- Joins a force sensor to a removable patient table. Datum: sensor axis, underside; y points to the patient.
- Sensor: 170 mm across, pilot 60, eight M10 on a 145 circle, 8 mm dowel at (72.5, 0).
- Two clamps below at (±150, −160): pilot 40 × 4, four M6 on 72 circles.
- Two lock blocks below at (±165, 150): M6 at ±15, ±31; 8 mm dowels at y = 119 and 181.
- Table studs, 24 mm, pass at both clamps and at (±165, 142.7). Their necks lie 54 below the table's adapter; the lock shaft lies 34 below the datum.
- Stop dog below: two M12, 36 apart, radius 109.5, at 92.5°.
- Fittings below, M4: pairs 40 apart in y at (14, −170), (46, −170), (−32, −165), (191, 20); 46 apart in x at (−50, 195); singles (−203, −192), (−200, −30), (92, −40).
- Adapter above: 380 × 400, pressing 7.2 kN at y = 200.
- 20 yearly.

The stud necks hang 54 mm under the adapter and the lock shaft 34 mm under this plate, so the plate must be 20 mm thick. Any error goes straight into the lock's play, and both faces are therefore milled.

The adapter's front edge presses with 7.2 kN, 115 mm beyond the sensor's rim: 830 N·m. Averaged over the 290 mm of full-depth width there, that is 43 MPa, comfortable for 6061-T6.

The outline is 430 mm square with 35 mm corners, room for clamps and blocks under it and the whole adapter on top. Two pockets, 70 × 190 and 12 deep, take out 0.9 kg.

All screws enter from above with sunk heads, so the adapter lies flat. Stud holes are 25 mm, and the clamps' pilots do the locating.

Each lock block gets one dowel hole and one slot. Together they line up the two blocks' bores without demanding an exact distance between dowels. The sensor's dowel also runs in a slot, since the pilot centres it.

The model, in CadQuery:

```python
"""Coupler plate."""

import math
import cadquery as cq

SHOULDER_ANGLE, ELBOW_ANGLE = 10, 157.5
CLEAR = {4: 4.5, 6: 6.6, 10: 11, 12: 13.5}
SINK = {4: 8, 6: 11, 10: 18, 12: 20}
LEAD = 0.5  # lead-in of seats and spigots
DOWEL_D, DOWEL_L = 8, 20  # clocks a hub or a plate
DOWEL_SLOT = (9, 8.02, 11)  # length, width and depth; it points at the pilot or the other dowel, so that their distance may stray
EDGE_BREAK = 0.4
YAW_PILOT = 60
YAW_STOP_ANGLE = 105
DOG_R = (97, 122)
DOG_SCREW_PITCH = 36
SENSOR_PCD = 145
COUPLER_W, COUPLER_T, COUPLER_R, COUPLER_POCKET = 430, 20, 35, 12
COUPLER_AT = [(-150, -160), (150, -160)]
COUPLER_PCD = 72
STUD_D = 24
STUD_NECK = 14
COUPLER_PILOT = (40, 4)
LOCK_X = 165
LOCK_Y = 160
LOCK_D = 20
LOCK_BLOCK = (44, 76, 76)
NECK_ROOM = 0.3  # round the lock shaft in a stud's neck; plate, block and stud together stray by 0.15
LOCK_STUD_Y = LOCK_Y - (LOCK_D + STUD_NECK) / 2 - NECK_ROOM
VALVE_AT, JUNCTION_AT, SPLITTER_AT, PENDANT_AT, HOSE_END_AT = [(14, -170), (46, -170)], (-32, -165), (-203, -192), (-224, -30), (-50, 195)
BRANCH_AT = (92, -40)
STOP_BUTTON_AT = (191, 20)


def polar(r, angle):
    return r * math.cos(math.radians(angle)), r * math.sin(math.radians(angle))


def ring_of(pcd, n):
    """A bolt circle; it starts half a step off the x axis."""
    return [polar(pcd / 2, 180 / n + 360 * k / n) for k in range(n)]


def corners(w, h, x=0, y=0):
    return [(x + i * w / 2, y + j * h / 2) for i in (-1, 1) for j in (-1, 1)]


def row(pitch, n):
    return [pitch * (k - (n - 1) / 2) for k in range(n)]


def cut_round(plate, spots, *points):
    """Cuts a round hole, given by its wall (radius, z) from the mouth to the axis, at each spot."""
    tool = cq.Workplane("XZ").polyline([(0, points[0][1]), *points]).close().revolve()
    for x, y in spots:
        plate = plate.cut(tool.translate((x, y, 0)))
    return plate


def seat(plate, spots, d, depth, mouth=0, way=1):
    """Way is 1 for a seat that goes up from its mouth, -1 for one that goes down."""
    end = mouth + way * depth
    return cut_round(plate, spots, (d / 2 + LEAD, mouth), (d / 2, mouth + way * LEAD), (d / 2, end), (0, end))


def dowel_hole(plate, spots, spare=3):
    """Reamed from below; it is drilled deeper by spare."""
    r, depth = DOWEL_D / 2, DOWEL_L / 2 + 1
    tip = depth + spare + (r - 0.1) * math.tan(math.radians(20))
    return cut_round(plate, spots, (r, 0), (r, depth), (r - 0.1, depth), (r - 0.1, depth + spare), (0, tip))


STUDS = COUPLER_AT + [(x, LOCK_STUD_Y) for x in (-LOCK_X, LOCK_X)]
LOCK_BLOCK_Y = LOCK_Y - 10
LOCK_SCREWS = corners(LOCK_BLOCK[0] - 14, LOCK_BLOCK[1] - 14)
# they keep the two blocks' bores in line
BLOCK_DOWEL_SLOTS, BLOCK_DOWEL_HOLES = [[(x, LOCK_BLOCK_Y + y) for x in (-LOCK_X, LOCK_X)] for y in row(LOCK_BLOCK[1] - 14, 2)]
SENSOR_DOWEL = (SENSOR_PCD / 2, 0)
COUPLER_SCREWS = ring_of(COUPLER_PCD, 4)
FITTING_SCREWS = ([(x, y + dy) for x, y in (*VALVE_AT, JUNCTION_AT, STOP_BUTTON_AT) for dy in row(40, 2)] + [SPLITTER_AT, (PENDANT_AT[0] + 24, PENDANT_AT[1]), BRANCH_AT]
                  + [(HOSE_END_AT[0] + dx, HOSE_END_AT[1]) for dx in row(46, 2)])
DOG_ANGLE = YAW_STOP_ANGLE + 180 + SHOULDER_ANGLE + ELBOW_ANGLE
DOG_X, DOG_Y = polar(sum(DOG_R) / 2, DOG_ANGLE)
DOG_SCREWS = [(DOG_X + dx, DOG_Y + dy) for dx, dy in (polar(s, DOG_ANGLE + 90) for s in row(DOG_SCREW_PITCH, 2))]
PLATE_SIXES = [(x + dx, y + dy) for x, y in COUPLER_AT for dx, dy in COUPLER_SCREWS] + [(x + dx, LOCK_BLOCK_Y + dy) for x in (-LOCK_X, LOCK_X) for dx, dy in LOCK_SCREWS]


def coupler_pockets():
    """They lighten the plate"""
    return (
        cq.Workplane("XY", origin=(0, 0, COUPLER_T - COUPLER_POCKET))
        .pushPoints([(-135, 0), (135, 0)])
        .rect(70, 190)
        .extrude(COUPLER_POCKET)
        .edges("|Z")
        .fillet(12)
    )


def dowel_slots():
    """The dowels in them only clock."""
    length, width, depth = DOWEL_SLOT
    return (
        cq.Workplane("XY")
        .pushPoints([SENSOR_DOWEL])
        .slot2D(length, width)
        .pushPoints(BLOCK_DOWEL_SLOTS)
        .slot2D(length, width, 90)
        .extrude(depth)
    )


def make_coupler_plate():
    """Both faces are milled: its thickness sets the lock shaft's height in the studs' necks."""
    plate = (
        cq.Workplane("XY")
        .rect(COUPLER_W, COUPLER_W)
        .extrude(COUPLER_T)
        .edges("|Z")
        .fillet(COUPLER_R)
        .faces("<Z or >Z")
        .edges()
        .chamfer(EDGE_BREAK)
        .cut(coupler_pockets())
    )
    plate = seat(plate, [(0, 0)], YAW_PILOT, COUPLER_T)
    plate = dowel_hole(plate, BLOCK_DOWEL_HOLES)
    plate = plate.cut(dowel_slots())
    plate = seat(plate, STUDS, STUD_D + 1, COUPLER_T, mouth=COUPLER_T, way=-1)
    plate = seat(plate, COUPLER_AT, COUPLER_PILOT[0], COUPLER_PILOT[1] + LEAD)
    for spots, m, deep in (
        (ring_of(SENSOR_PCD, 8), 10, 11),
        (DOG_SCREWS, 12, 12.5),
        (PLATE_SIXES, 6, 7),
        (FITTING_SCREWS, 4, 10),
    ):
        plate = (
            plate.faces(">Z")
            .workplane(origin=(0, 0, COUPLER_T))
            .pushPoints(spots)
            .cboreHole(CLEAR[m], SINK[m], deep)
        )
    return plate


result = make_coupler_plate()
```
